A toy rover has a gearbox on each side, and one case design should suit both. The datum is the output axis at the motor's mounting face, with z outward and y up. A motor plate closes the case at z 1.5. Gears 6.4 mm long start at z 2.3, 4.6 and 6.9 on axes at y -37.1, -25.1 and -13.0, with tips up to 9.4 mm out; the motor pinion is at y -48.7 and the output gear is 20.8 mm across. The outer two gears run on fixed 2 mm pins that end at z 15.9; the middle one turns with its 2 mm spindle. The output's journal is 6.15 mm across. The rover's wall stands at z 17.1 to 17.4, with an 8.6 mm slot at the output and 2.6 mm screws at 13.6 mm to either side, y -7 and -31, two of them used per side. Toward the rover's rear, from 15.2 mm beside the output axis, the wall rounds into a cross wall with an inside radius of 2.5 to 2.8 mm. Tooth forces reach 25 N. That makes 100,000 a year.

The two pins, the spindle and the output all have their outer seats in one wall, so the case is a deep cup, open toward the motor plate and moulded in black ABS with one pull. Every bearing hole is then formed by the same core, which keeps the gear centres true. The walls are 1.5 mm thick, and the inside is about 22 mm wide for the 20.8 mm output gear. The four screw lugs are cut flush with the drafted inside wall, which leaves 1.3 mm beside their pilot holes. Left round, they would bulge up to 0.45 mm into the cup, widest at its mouth, and undercut the core by 0.14 mm a side.

Bosses reach in from the end wall to 0.2 mm short of the three 6.4 mm long gears, which sets their end play. The pin holes are 2.05 mm and the turning spindle's is 2.12 mm. The output runs in a greased 6.3 mm bore; at the output's low speed ABS needs no bush.

An 8.5 mm spigot round that bore rests in the wall's slot and lines the output up. Four screw lugs stand on the wall and have pilot holes at both ends. They reach 16.3 mm to the side, where flat ends on the rear two would foul the wall's rounded corner by 0.25 mm. A step 0.4 mm deep in the end face, from 15.2 mm outward, clears it; all four lugs have one, since the rear pair on one side of the rover is the front pair on the other. The rover uses one diagonal pair on one side and the other pair on the other, so a single tool makes both.

The part in FreeCAD (millimetres):

```python
"""Gearbox case."""

import math
import FreeCAD as App
import Part
from FreeCAD import Vector

WALL = 1.8
DRAFT = 0.6
LEAN = math.tan(math.radians(DRAFT))
BIG_PILOT = 2.05
BIG_BOSS = 5.5
TOP = (2, 71)
FLOOR_Z = 10
TUB_HALF = 47.8
MODULE = 0.5
MESH_PLAY = 0.06
OUTPUT_PLAY = 0.02
MOTOR_TEETH, WHEEL_TEETH, PINION_TEETH, OUTPUT_TEETH = 10, 36, 12, 40
GEAR_SPAN = MODULE * (WHEEL_TEETH + PINION_TEETH) / 2 + MESH_PLAY
GEAR3_Y = -(MODULE * (OUTPUT_TEETH + PINION_TEETH) / 2 + OUTPUT_PLAY)
GEAR2_Y, GEAR1_Y = GEAR3_Y - GEAR_SPAN, GEAR3_Y - 2 * GEAR_SPAN
MOTOR_Y = GEAR1_Y - (MODULE * (WHEEL_TEETH + MOTOR_TEETH) / 2 + MESH_PLAY)
GEAR_L = 6.4
GEAR_STEP = 2.3
GEAR1_Z = 2.3
END_PLAY = 0.2
GEAR_SEATS = [(y, GEAR1_Z + k * GEAR_STEP) for k, y in enumerate((GEAR1_Y, GEAR2_Y, GEAR3_Y))]
BOX_X, BOX_L, BOX_HALF, BOX_WALL, BOX_FOOT = 29.2, 16.6, 12.7, 1.5, MOTOR_Y - 9.2
BOX_PILOT_D, BOX_PILOT_L = 8.5, 2.6  # the spigot, which rests in the slot of the rover's wall
BOX_LUGS = [(x, y) for x in (-13.6, 13.6) for y in (-7, -31)]
LUG_STEP_X, LUG_STEP_H = 15.2, 0.4  # a step in each lug's end, from that x outward, clears the rounded corner of the rover's wall
PIN_D = 2
PIN_L = 16
PIN_Z = -0.1
BOX_JOURNAL = 6.3


def post(at, d, start, end, draft=DRAFT):
    """A round boss, or the pin that forms a hole: d across at start, and narrowing by its draft toward end."""
    length = abs(end - start)
    foot = Vector(at[0], at[1], start)
    direction = Vector(0, 0, 1 if end > start else -1)
    if not draft:
        return Part.makeCylinder(d / 2, length, foot, direction)
    return Part.makeCone(d / 2, d / 2 - length * math.tan(math.radians(draft)), length, foot, direction)


def boss(at, d, tip, root):
    """A boss that is d across at its tip and widens toward its root."""
    return post(at, d, tip, root, -DRAFT)


def pilot(at, d, mouth, floor):
    """A drafted hole for a tapping screw, with its lead-in; it is d across in the middle of the thread's grip."""
    return post(at, d + 6 * LEAN, mouth, floor).fuse(lead_in(at, d + 6 * LEAN, mouth, floor))


def lead_in(at, d, mouth, floor):
    return post(at, d + 0.6, mouth, mouth + math.copysign(0.4, floor - mouth), 40)


def seat(at, d, mouth, floor):
    """A parallel hole for a pin or a journal, with its lead-in; a deep one is drafted down to its last 3 mm."""
    ahead = abs(floor - mouth) - 3 if abs(floor - mouth) > 6 else 0
    wide = d + 2 * ahead * math.tan(math.radians(1))
    neck = mouth + math.copysign(ahead, floor - mouth)
    hole = post(at, d, neck, floor, draft=0)
    if ahead:
        hole = hole.fuse(post(at, wide, mouth, neck, draft=1))
    return hole.fuse(lead_in(at, wide, mouth, floor))


def rectangle(at, size, z, radius=0):
    """A level rectangle around that point, with rounded corners if it has a radius."""
    x, y = size[0] / 2 - radius, size[1] / 2 - radius
    corners = [Vector(at[0] + i * x, at[1] + j * y, z) for i, j in ((1, 1), (-1, 1), (-1, -1), (1, -1))]
    if not radius:
        return Part.makePolygon(corners + corners[:1])
    arcs = [Part.makeCircle(radius, c, Vector(0, 0, 1), 90 * k, 90 * k + 90) for k, c in enumerate(corners)]
    edges = []
    for k, arc in enumerate(arcs):
        following = arcs[(k + 1) % 4]
        edges += [arc, Part.makeLine(arc.Vertexes[-1].Point, following.Vertexes[0].Point)]
    return Part.Wire(edges)


def block(at, size, start, end, radius=0, draft=DRAFT):
    """A rib or pocket of that size at start, narrowing by its draft toward end."""
    less = 2 * abs(end - start) * math.tan(math.radians(draft))
    first = rectangle(at, size, start, radius)
    last = rectangle(at, (size[0] - less, size[1] - less), end, radius - less / 2 if radius else 0)
    return Part.makeLoft([first, last], True, True)


def tub_side(z):
    """How far the outer face of the rover's wall stands from the rover's middle, at that height above the ground."""
    return TUB_HALF + (z - FLOOR_Z) * LEAN


def box_body(inset, start, end, draft):
    """The gearbox's outline, that far inside its outer faces at start."""
    return block((0, (BOX_FOOT + BOX_HALF) / 2), (2 * (BOX_HALF - inset), BOX_HALF - BOX_FOOT - 2 * inset), start, end, radius=6.5 - inset, draft=draft)


inner = BOX_L - BOX_WALL
case = box_body(0, BOX_WALL, BOX_L, DRAFT)
for x, y in BOX_LUGS:
    wall = tub_side(TOP[1] + y) - WALL - BOX_X  # each lug stands on the rover's wall; this is its inner face, from the datum
    case = case.fuse(post((x, y), BIG_BOSS + 0.2, BOX_WALL, wall)).removeSplitter()
    case = case.cut(pilot((x, y), BIG_PILOT, BOX_WALL, BOX_WALL + 7.1))
    case = case.cut(pilot((x, y), BIG_PILOT, wall, wall - 6.9))
    case = case.cut(block((math.copysign(LUG_STEP_X + 1, x), y), (2, BIG_BOSS + 1), wall, wall - LUG_STEP_H))
case = case.cut(box_body(BOX_WALL, BOX_WALL, inner, DRAFT))  # the cup, cut after the lugs so that they end flush with its wall
for y, z in GEAR_SEATS:
    tip = z + GEAR_L + END_PLAY
    case = case.fuse(boss((0, y), 4.3, tip, inner + 0.2))
    if y != GEAR2_Y:
        case = case.fuse(post((0, y), 4.3, BOX_L, BOX_L + 0.4))
    case = case.removeSplitter()
    case = case.cut(seat((0, y), PIN_D + (0.12 if y == GEAR2_Y else 0.05), tip, inner + 0.1 if y == GEAR2_Y else PIN_Z + PIN_L + 0.1))
case = case.fuse(post((0, 0), BOX_PILOT_D, BOX_L, BOX_L + BOX_PILOT_L, draft=0))
case = case.cut(seat((0, 0), BOX_JOURNAL, inner, BOX_L + BOX_PILOT_L))

result = case.removeSplitter()
Part.show(result)
```
